Inside a flat box beam that crosses a robot's chassis, two ribs carry the load of a camera column into the beam's walls; at 100 robots a year that makes 200. The beam is a downward-open channel of 4 mm aluminium 5052, 166 mm wide inside with 5 mm inside bend radii, closed by a 3 mm plate whose upper face lies 17 mm below the channel's inner top. The plate has two slots for each rib, 30.3 x 3.3 mm, centred 45 mm either side of the beam's middle, and a hard stop puts 28 N m from the column into the pair.

The rib works as a diaphragm: it keeps the box square where the column tries to twist it. Its share is 14 N m, which leaves as 14 / 0.166 = 84 N at each side wall. Over 3 x 11 mm, the height left at the rib's ends, that is under 3 MPa in shear. Bending is harsher: if the whole moment entered at the middle, 84 N x 83 mm = 7 N m would act on 3 x 17² / 6 = 145 mm³, which gives 48 MPa even without help from the channel's top and the plate. 5052 softened by welding yields at 65 MPa or more, so 3 mm is strong enough, and it suits the slots.

I use 5052, like the beam, so that it welds without trouble, and cut it flat by laser. It fills the full 166 mm width and 17 mm height. The two upper corners are cut off by 6 mm, because square ones would foul the channel's 5 mm bend radii.

Once the plate is on, nobody can reach inside. Two tabs, 30 mm wide and 3 mm long, therefore pass into the slots and end flush with the plate's outside, where they can be welded.

The part in build123d (millimetres):

```python
"""Box rib. y runs up from the channel's outer top, 4 mm above its inner top."""

from build123d import *

def both(half, middle=0):
    return middle - half, middle + half


WALL = 4
MEMBER_W = 174
MEMBER_H = 24
BOX_T = 3
RIB_CORNER = 6
RIB_TAB_X = 45
RIB_TAB_W = 30


def outline(points, radius=0, plane=Plane.XY):
    with BuildSketch(plane) as sketch:
        Polygon(*points, align=None)
        if radius:
            fillet(sketch.vertices(), radius)
    return sketch.sketch


def rectangle(w, h, r=0, at=(0, 0, 0)):
    with BuildSketch(Plane.XY.offset(at[2])) as sketch, Locations(at[:2]):
        RectangleRounded(w, h, r) if r else Rectangle(w, h)
    return sketch.sketch


def block(xs, ys, zs, r=0, mode=Mode.ADD):
    extrude(rectangle(xs[1] - xs[0], ys[1] - ys[0], r, (sum(xs) / 2, sum(ys) / 2, zs[0])), zs[1] - zs[0], mode=mode)


half, low = MEMBER_W / 2 - WALL, BOX_T - MEMBER_H
end = [(half, low), (half, -WALL - RIB_CORNER), (half - RIB_CORNER, -WALL)]
with BuildPart() as part:
    extrude(outline(end + [(-x, y) for x, y in reversed(end)]), BOX_T)
    for x in both(RIB_TAB_X):
        block(both(RIB_TAB_W / 2, x), (-MEMBER_H, low), (0, BOX_T))

result = part.part
```
